On a small robot base, each wheel drive bolts to the outside of a thin welded aluminium rail. This part gives the drive a firm seat there. Positions are from the wheel axis.

- The rail's upright is 3.2 mm thick and spans 32 to 70.1 mm above the axis. It runs from 33 mm ahead to 339 mm behind.
- The drive's plate lies flat on the outer face. It locates on two 5 mm dowels, 10 and 68 mm behind and 42 mm up, and is clamped by an M5 screw 58 mm behind and an M6 screw 33 mm behind, both 37 mm up. Each screw reaches 7 mm in.
- The motor passes beneath, its top 21.8 mm above the axis at most.
- Wheel load with shock: 150 N up, 47 mm outside the rail, and 50 N sideways at the floor, 50 mm below the axis.
- Dry indoor use; 20 a year.

Threads are the reason for this plate: 3.2 mm of rail would give an M6 screw about three turns. At 8 mm thick, the plate takes the full 7 mm reach of both screws and gives the dowels a long grip.

It is 6061-T6, to weld to the rail, laser-cut and tumbled. The dowel holes, 4.98 mm for a press fit, and the two threads wait until after welding, when they are finished through plate and rail together.

The top edge is 122 mm long and flush with the rail. The lower edge lies 25.1 mm above the axis, which clears the motor by 3.3 mm and leaves a 6.9 mm lip below the rail for a weld underneath. Behind the screws the lower edge steps up 14 mm. The ends lean 12° and take the main welds, each 32 mm long with a 7 mm leg. Above the step the rear end is straight for only 27.6 mm, so its bead runs out round the corners and only the straight part counts. With 27.6 mm counted at both ends, the wheel load bends these to at most about 12,200 N mm / 1,260 mm³ = 10 MPa. Corners are rounded to 2 mm.

The part in FreeCAD (millimetres):

```python
"""Mount plate."""

import FreeCAD as App
import Part
from FreeCAD import Vector
from math import radians, tan

FRAME_Z = 82
RAIL_H = 38.1
MOUNT_L, MOUNT_H, MOUNT_T, MOUNT_SLANT, MOUNT_FRONT = 122, 45, 8, 12, 12
MOUNT_STEP, MOUNT_STEP_Y, MOUNT_CORNER_R = 14, -69, 2  # the rear of the lower edge steps up behind the screws
WHEEL_D = 100
AXLE_Z = WHEEL_D / 2
PLATE_REAR_SCREW, PLATE_BUTTON_SCREW = (-58, 37), (-33, 37)
MOUNT_TAPS = [(PLATE_REAR_SCREW, 5), (PLATE_BUTTON_SCREW, 6)]  # tapped after welding, in the jig of the dowel holes
DOWELS = [(-10, 42), (-68, 42)]
DOWEL_D = 5
DOWEL_FIT = 0.02
MOUNT_TOP = FRAME_Z + RAIL_H - AXLE_Z


def mount_outline():
    lean, low, rear = tan(radians(MOUNT_SLANT)), MOUNT_TOP - MOUNT_H, MOUNT_FRONT - MOUNT_L
    points = [(MOUNT_FRONT, MOUNT_TOP), (rear, MOUNT_TOP), (rear - (MOUNT_H - MOUNT_STEP) * lean, low + MOUNT_STEP),
              (MOUNT_STEP_Y - MOUNT_STEP, low + MOUNT_STEP), (MOUNT_STEP_Y, low), (MOUNT_FRONT - MOUNT_H * lean, low)]
    return Part.Face(Part.makePolygon([Vector(x, y, 0) for x, y in points + points[:1]]))


part = mount_outline().extrude(Vector(0, 0, MOUNT_T))
corners = [e for e in part.Edges if e.BoundBox.ZLength > MOUNT_T / 2]
part = part.makeFillet(MOUNT_CORNER_R, corners)

holes = [Part.makeCylinder(size / 2, MOUNT_T + 2, Vector(x, y, -1)) for (x, y), size in MOUNT_TAPS]
holes += [Part.makeCylinder((DOWEL_D - DOWEL_FIT) / 2, MOUNT_T + 2, Vector(x, y, -1)) for x, y in DOWELS]
part = part.cut(holes)

result = part
Part.show(result)
```
